- One of two equal blocks behind the sample on a sliding furnace platform. They choke the upper part of the door's slot while the platform is drawn out.
- Datum: platform centreline, at the height of its rods' axes; x outward, y along the travel from the shelf's middle, z up.
- Slot: sides at x = ±109, roof at z = 26. With the platform in, it runs like this from y = -415 to y = -255. In front of that, from the door's front at y = -453, it leads through a collar with sides at x = ±113 and its roof at z = 27.
- Travel: the platform draws out 500 mm toward -y.
- Rods: 15.8 mm thick at x = ±95. Shelf top: z = 4. Both are silicon carbide, which fuses to alumina fibre when hot; keep 2 mm clear.
- The shelf's cross ribs at y = ±25 are 12 mm wide and reach x = ±99, z = 13.
- Zirconia saddles on the ribs may be touched: x = ±65, 19 mm wide, top at z = 15.
- Sample plate ends at y = -48, chamber wall at y = 52.
- Up to 1,700 °C, then quenched in room air.
- 120 a year.

The block must fill the slot above the shelf yet touch only the saddles. I make it 96 x 82 x 17 mm, from x = 9 to 105 and up to z = 23, which leaves 4 mm to the slot's side and 3 mm to its roof. Its underside at z = 6 stays 2 mm above the shelf.

At the full 500 mm of travel the block misses its purpose: its rear end is then at y = -459, 6 mm in front of the slot, which stands open. A longer block is no cure: even one that touched the chamber wall would keep only 5 mm in the slot. So I ask the designer of the rail boxes, which carry the platform's slides, for a releasable stop at 420 mm. From 494 mm on the slot is open, so the stop is to be released only when the furnace is cold. At 420 mm the sample plate is 15 mm clear of the door, and 74 mm of the block's length is still in the slot: 38 mm in the collar, and 36 mm in the closer part behind it.

Two cross grooves, 20 mm wide and 9 mm deep, drop over the saddles. The block rests on their tops and is keyed along the travel without cement. The grooves run out to x = 103, so the ribs' ends stay clear as well. A shallow groove of 10 mm radius keeps 2 mm of air over the rod.

The material is 1800 grade alumina fibre board: it bears the heat, and the quench that would crack dense alumina. It is routed, and the same block turned half round serves the other side.

CAD program (build123d, mm):

```python
"""Baffle."""

from build123d import *

ROD_X = 95
ROD_ROOM = 20
PLUG_W = 210
PLUG_T = 23
BEARER_T = 12
BAFFLE_L = 82
BAFFLE_GAP = 18
BAFFLE_Z = 6
EAR_X = ROD_X + 4
SADDLE_W = 19
SADDLE_T = 3
SHELF_RIB_Z = 12
SHELF_RIB_PITCH = 50
RIB_GROOVE_W, RIB_GROOVE_X = SADDLE_W + 1, EAR_X - BEARER_T / 2
AFT = (0, 1, 0)
STANDING, HANGING = ((Align.CENTER, Align.CENTER, end) for end in (Align.MIN, Align.MAX))
CUT = Mode.SUBTRACT


def on(point, way, x=None):
    """A place at the point, with its z along the way."""
    return Location(Plane(point, x_dir=x, z_dir=way))


def block(x0, x1, y0, y1, z0, z1, mode=Mode.ADD):
    with Locations(((x0 + x1) / 2, (y0 + y1) / 2, (z0 + z1) / 2)):
        Box(abs(x1 - x0), abs(y1 - y0), abs(z1 - z0), mode=mode)


def boss(points, way, d, length, mode=Mode.ADD):
    with Locations(*[on(p, way) for p in points]):
        Cylinder(d / 2, length, align=STANDING, mode=mode)


def drill(points, way, d, depth):
    boss(points, way, d, depth, CUT)


with BuildPart() as baffle:
    block(BAFFLE_GAP / 2, PLUG_W / 2, -BAFFLE_L / 2, BAFFLE_L / 2, BAFFLE_Z, PLUG_T)
    drill([(ROD_X, -BAFFLE_L / 2, 0)], AFT, ROD_ROOM, BAFFLE_L)
    with BuildSketch():  # grooves for the saddles on the shelf's ribs
        with GridLocations(0, SHELF_RIB_PITCH, 1, 2):
            SlotCenterToCenter(2 * RIB_GROOVE_X, RIB_GROOVE_W)
    extrude(amount=SHELF_RIB_Z + SADDLE_T, mode=CUT)

result = baffle.part
```
